- Signal cables climb one side wall of a switch cabinet, away from the 400 V copper. This part gives their cable ties something to hold.
- Datum: the wall's inner face, the cabinet's rear face, and height 0 at the middle tie.
- Ties are needed at heights -150, -60, 0 and 150. Each holds up to four 3.8 mm cables or one of 6.3 mm, running upright. Allow for ties 4.8 wide and 1.2 thick.
- The cables lie on a face 242 from the rear. An inner door's edge sweeps back to 264 there.
- Clear guards stand 29.8 from the wall, and mustn't be touched.
- The part is welded to the wall before the cabinet is coated. Only the cables' weight loads it.
- Make 600 a year.

Loose signal cables could sag toward the copper or be caught by the inner door, so they need fixed points up the wall. A slotted angle in 1.2 mm DC01 provides them all in one piece. It is laser-cut, folded, spot-welded by its 15 mm foot, and coated with the cabinet.

There are 11 slots at 30 mm pitch. All four tie heights are multiples of 30 from the middle, so each finds a slot, and seven stay free for other cables. The strip is 330 mm long.

Each slot is 8 x 3 and stands upright, so a 4.8 x 1.2 tie goes through flat. It then closes round the free edge, over an 8.5 mm land.

The slotted leg is 18 mm wide. That leaves 11.8 mm to the guards, enough to lead a tie round the edge.

CAD program (build123d, mm):

```python
"""Tie strip. A slotted angle on the hinge side's wall, to which the signal cables are tied; the origin is the middle of its corner,
on the wall's inner face and 242 in front of the cabinet's rear face; +y points to the front and z is up"""

import math
from build123d import *

SHEET = 1.2  # the fold's inner radius is one thickness
STRIP_FOOT = 15
STRIP_LEG = 18
STRIP_SLOT = (8, 3)
STRIP_SLOT_AT = 8
STRIP_PITCH = 30
STRIP_SLOTS = 11


def turned(point, angle, about=(0, 0)):
    """A point turned about the origin, then carried to another."""
    c, s = math.cos(math.radians(angle)), math.sin(math.radians(angle))
    return (about[0] + point[0] * c - point[1] * s, about[1] + point[0] * s + point[1] * c)


def bearing(start, end):
    return math.degrees(math.atan2(end[1] - start[1], end[0] - start[0]))


def outline(points, radius=0):
    """A polygon whose corners are rounded: all by one radius, or each by its own."""
    radii = radius if isinstance(radius, list) else [radius] * len(points)
    leftward = sum(a[0] * b[1] - a[1] * b[0] for a, b in zip(points, points[1:] + points[:1])) > 0
    with BuildSketch(mode=Mode.PRIVATE) as shape:
        Polygon(*(points if leftward else points[::-1]), align=None)
        for r in sorted(set(radii) - {0}):
            corners = [p for p, own in zip(points, radii) if own == r]
            fillet([v for v in shape.vertices() if any(math.dist((v.X, v.Y), p) < 1e-6 for p in corners)], r)
    return shape.sketch


def folded(points, thick, bend):
    """The section of a bent strip that lies to the left of a line through the points; bend is the inner radius."""
    ways = [bearing(a, b) for a, b in zip(points, points[1:])]
    turns = [0] + [(b - a + 180) % 360 - 180 for a, b in zip(ways, ways[1:])] + [0]
    left = [turned((0, thick / math.cos(math.radians(t / 2))), w + t / 2, p) for p, w, t in zip(points, ways[:1] + ways, turns)]
    right_radii = [bend + thick * (t > 0) if t else 0 for t in turns]
    left_radii = [bend + thick * (t < 0) if t else 0 for t in turns]
    return outline(points + left[::-1], right_radii + left_radii[::-1])


with BuildPart() as strip:
    extrude(folded([(0, -STRIP_FOOT), (0, 0), (-STRIP_LEG, 0)], SHEET, SHEET), amount=STRIP_SLOTS * STRIP_PITCH / 2, both=True)
    with BuildSketch(Plane.XZ):
        with Locations((-STRIP_SLOT_AT, 0)), GridLocations(0, STRIP_PITCH, 1, STRIP_SLOTS):
            SlotOverall(*STRIP_SLOT, rotation=90)
    extrude(amount=SHEET, mode=Mode.SUBTRACT)

result = strip.part
```
